- Fixed half of a drone arm's fold joint; 2,400 a year, outdoors in spray.
- Datum: x outward along the arm from the fold pin, y sideways, z up.
- Tube: 35 mm outside, ends at x = -16; a vertical M5 bolt crosses it at x = -38.
- Fold pin: 6 mm, vertical, at y = 22. The moving half's eyes, 8 mm in radius, lie 4.2 to 10 mm above and below the axis. It swings 111 degrees toward +y.
- Straight, the moving half fills the +y side and stops on the plane y = 0.
- A sleeve then closes over both: a cone of 2 degrees a side, 48.2 mm across at x = 26, 45.7 at x = 62.
- A 10.2 mm loom leaves the tube at y = 8.5.
- A clip's tab sits at z = 2.1, on M3 screws at (-2.9, -32.4) and (5.7, -39.3), and pulls 32 N.
- Load: 147 N upward, 434 mm out.

The load is 147 N x 0.434 m = 64 N m of bending, and the joint must shut without play. The part is moulded in glass-filled nylon. The mould opens across the arm, with one slide for the tube's socket, and the holes are drilled afterwards.

The socket takes 45 mm of tube, with 0.1 mm all round for adhesive at its floor and more toward its mouth, and has flats under the bolt's head and nut. Beyond it a half-round tongue runs to x = 62. Its flat lies on y = 0, where the moving half stops, and its back is half of the sleeve's 2-degree cone. Pockets in the flat keep the walls even. The weakest section is the tongue near the pin, 21 mm in outer and 17 mm in inner radius: 64 N m on 2,075 mm³ gives 31 MPa.

Two cheeks, 4.6 mm thick, hold the pin outside the moving eyes, with 0.2 mm of play at each. A shelf about 4 mm thick carries the clip.

CAD program (FreeCAD, mm):

```python
"""Inner hinge."""

import math
import FreeCAD as App
import Part
from FreeCAD import Vector

ROTOR_R = 800  # body centre to rotor, unfolded
HINGE_X = 366  # body centre to fold pin
PIN_Y = 22  # fold pin beside the tube's axis
FOLD = 111
REACH = ROTOR_R - HINGE_X
DRAFT = 0.6
END_SLOPE = math.tan(math.radians(3))  # end faces of round mouldings that are pulled sideways
TUBE_D = 35
TUBE_R = TUBE_D / 2
INNER_SEAT = -16
INNER_BOLT = -38
CORNER_R = 1  # inside, where the walls, ribs and bosses of a moulding meet
HINGE_R = 21
LOCK_D = 45
SOCKET_FROM = -61
TONGUE_END = 62
CONE_ANGLE, CONE_FROM, SLEEVE_BORE = 2, 22, LOCK_D + 0.2
TAKE_UP = 7  # the sleeve can run so far past its seat, for 0.5 of diameter: 0.2 of moulding scatter and 0.3 of creep and wear
CONE_R = SLEEVE_BORE / 2 + TAKE_UP * math.tan(math.radians(CONE_ANGLE))  # the shut halves make one cone, of this radius at the tongue's end
KNUCKLE_R = 8
CHEEK_Z = (10.2, 14.8)
PIN_D = 6
FLAT_Z, FLAT_L = 20.2, 13  # flats under the tube bolts
CLIP_FROM_ROTOR = 120
CLIP_HOLES = (58, 69)
CLIP_SEAT = 2.1
X, Y, Z = Vector(1, 0, 0), Vector(0, 1, 0), Vector(0, 0, 1)
ALONG_X = App.Placement(Vector(), App.Rotation(Y, Z, X))  # local x is y, local y is z
ALONG_Y = App.Placement(Vector(), App.Rotation(Z, X, Y))  # local x is z, local y is x


def tan(degrees):
    return math.tan(math.radians(degrees))


def polar(r, degrees):
    return r * math.cos(math.radians(degrees)), r * math.sin(math.radians(degrees))


def turned(point, degrees):
    c, s = polar(1, degrees)
    return point[0] * c - point[1] * s, point[0] * s + point[1] * c


def box_outline(x0, x1, y0, y1):
    return [(x0, y0), (x1, y0), (x1, y1), (x0, y1)]


def inset(outline, by):
    """The outline with every side moved inward."""
    sense = math.copysign(1, sum(a[0] * b[1] - a[1] * b[0] for a, b in zip(outline, outline[1:] + outline[:1])))
    moved = []
    for a, b, c in zip(outline[-1:] + outline[:-1], outline, outline[1:] + outline[:1]):
        n, m = ((sense * (p[1] - q[1]) / math.dist(p, q), sense * (q[0] - p[0]) / math.dist(p, q)) for p, q in ((a, b), (b, c)))
        k = by / (1 + n[0] * m[0] + n[1] * m[1])
        moved.append((b[0] + k * (n[0] + m[0]), b[1] + k * (n[1] + m[1])))
    return moved


def prism(outline, z0, z1, draft=0.0, plane=App.Placement()):
    """The outline extruded from z0 to z1; with draft it narrows toward z1."""
    low = [plane.multVec(Vector(x, y, z0)) for x, y in outline]
    high = [plane.multVec(Vector(x, y, z1)) for x, y in inset(outline, abs(z1 - z0) * tan(draft))]
    sides = [[a, b, d, c] for a, b, c, d in zip(low, low[1:] + low[:1], high, high[1:] + high[:1])]
    faces = [Part.Face(Part.makePolygon(corners + corners[:1])) for corners in (low, high, *sides)]
    return Part.makeSolid(Part.makeShell(faces))


def revolved(profile, arc=360):
    """(radius, x) points revolved about the x axis, from +y."""
    points = [Vector(x, r, 0) for r, x in profile]
    return Part.Face(Part.makePolygon(points + points[:1])).revolve(Vector(), X, arc)


def next_arm(point):
    """A point of a folded outer arm, as the next arm's hinge sees it."""
    x, y = turned((point[0], point[1] - PIN_Y), FOLD)
    x, y = turned((x + HINGE_X, y + PIN_Y), -60)
    return x - HINGE_X, y


def clip_point(back):
    return next_arm((REACH - CLIP_FROM_ROTOR, back))


def knuckle(foot, z_faces, side, y_from):
    """An eye round the pin on the outline foot. It thins toward +y, for draft."""
    slope = tan(DRAFT)
    wedge = [(y, side * (z + way * (PIN_Y - y) * slope)) for z, way, y in ((z_faces[0], -1, y_from), (z_faces[1], 1, y_from), (z_faces[1], 1, 31), (z_faces[0], -1, 31))]
    eye = prism(foot, -20, 20).fuse(Part.makeCylinder(KNUCKLE_R, 40, Vector(0, PIN_Y, -20))).removeSplitter()
    return eye.common(prism(wedge, -40, 40, plane=ALONG_X))


def on_knuckle(degrees):
    x, y = polar(KNUCKLE_R, degrees)
    return x, y + PIN_Y


def cone_r(x):
    """Where the lock sleeve seats."""
    return CONE_R + (TONGUE_END - x) * tan(CONE_ANGLE)


def tube_seat(floor, mouth):
    """The bonded seat of a tube: a bond line of 0.1 at its floor, and a lead-in at its mouth."""
    way, wide = math.copysign(1, mouth - floor), TUBE_R + 0.1 + abs(mouth - floor) * tan(DRAFT)
    return [(TUBE_R + 0.1, floor), (wide, mouth - way * 0.5), (wide + 0.5, mouth), (wide + 0.6, mouth + way * 3), (0, mouth + way * 3)]


def bolt_flats(x):
    return [prism(box_outline(side * FLAT_Z, side * 30, x - FLAT_L / 2, x + FLAT_L / 2), 0, way * 10, -DRAFT, ALONG_Y) for side in (1, -1) for way in (1, -1)]


def corner_arc(a, b, c):
    """The arc that rounds the corner b between a and c."""
    u, v = (a - b).normalize(), (c - b).normalize()
    half = u.getAngle(v) / 2
    reach = CORNER_R / math.tan(half)
    middle = b + (u + v).normalize() * (CORNER_R / math.sin(half) - CORNER_R)
    return Part.Arc(b + u * reach, middle, b + v * reach)


def hollow(a, b, r):
    """A round pocket about the x axis from a to b, with sloping ends and rounded corners."""
    p, q = Vector(a, 0, 0), Vector(b, 0, 0)
    s, t = Vector(b - r * END_SLOPE, r, 0), Vector(a + r * END_SLOPE, r, 0)
    first, second = corner_arc(q, s, t), corner_arc(s, t, p)
    section = [
        Part.LineSegment(p, q),
        Part.LineSegment(q, first.StartPoint),
        first,
        Part.LineSegment(first.EndPoint, second.StartPoint),
        second,
        Part.LineSegment(second.EndPoint, p),
    ]
    return Part.Face(Part.Wire([curve.toShape() for curve in section])).revolve(Vector(), X, 360)


def inner_hinge_core():
    return revolved([(0, -KNUCKLE_R - 1), (17, -KNUCKLE_R - 1), (17.1, INNER_SEAT), *tube_seat(INNER_SEAT, SOCKET_FROM)])


def inner_hinge_moulding():
    tip, face = TONGUE_END - CONE_R * END_SLOPE, -KNUCKLE_R - 1
    pockets = [(-12, 14, 17), (15.6, 29, 18.5), (30.6, 44, 19), (45.6, TONGUE_END - 2.5, 18.5)]  # from, to, radius
    (x0, y0), (x1, y1) = clip_point(CLIP_HOLES[1]), clip_point(CLIP_HOLES[0])

    foot = [(-30, -16), (KNUCKLE_R + 0.5, -16), on_knuckle(0), on_knuckle(118), (-30, 13.5)]
    cheeks = knuckle(foot, CHEEK_Z, 1, -16).fuse(knuckle(foot, CHEEK_Z, -1, -16))
    room = Part.makeCylinder(HINGE_R - 1.5, 60, Vector(-40, 0, 0), X).fuse(Part.makeBox(60, 40, 36, Vector(-40, 0, -18)))
    cheeks = cheeks.common(room).removeSplitter()

    shelf = prism([(x0 - 17, -18), (x0 - 9, y0 - 2), (x1 - 3, y1 - 7), (x1 + 6, y1 - 6), (x1 + 11, -18)], -3, 3)
    shelf = shelf.common(prism([(-18, -CLIP_SEAT - 0.15), (-18, CLIP_SEAT + 0.15), (-50, CLIP_SEAT - 0.17), (-50, -CLIP_SEAT + 0.17)], -40, 40, plane=ALONG_X))

    part = revolved([(0, -11), (HINGE_R, -11), (HINGE_R, CONE_FROM - 10), (cone_r(CONE_FROM), CONE_FROM - 3), (cone_r(CONE_FROM), CONE_FROM), (cone_r(tip - 1), tip - 1), (CONE_R - 1, tip), (0, TONGUE_END)], 180)
    part = part.rotated(Vector(), X, 90)  # the half-round tongue
    part = part.fuse(shelf).removeSplitter()
    part = part.cut([hollow(a, b, r) for a, b, r in pockets]).removeSplitter()
    socket = revolved([(0, SOCKET_FROM), (HINGE_R - 0.8, SOCKET_FROM), (HINGE_R, SOCKET_FROM + 2), (HINGE_R, face - 0.4), (17, face), (0, face)])
    part = part.fuse(socket).removeSplitter()
    part = part.fuse(cheeks).removeSplitter()
    part = part.cut([inner_hinge_core(), *bolt_flats(INNER_BOLT)]).removeSplitter()
    part = part.cut([prism(box_outline(side * 13.5, side * 30, -9, 6), -10.3, -30, -2, ALONG_Y) for side in (1, -1)])  # cores the cheeks' roots
    return part.removeSplitter()


holes = [
    Part.makeCylinder(PIN_D / 2, 40, Vector(0, PIN_Y, -20)),
    Part.makeCylinder(5.2 / 2, 50, Vector(INNER_BOLT, 0, -25)),
    *(Part.makeCylinder(3.4 / 2, 10, Vector(*clip_point(back), -5)) for back in CLIP_HOLES),
]

result = inner_hinge_moulding().cut(holes).removeSplitter()
Part.show(result)
```
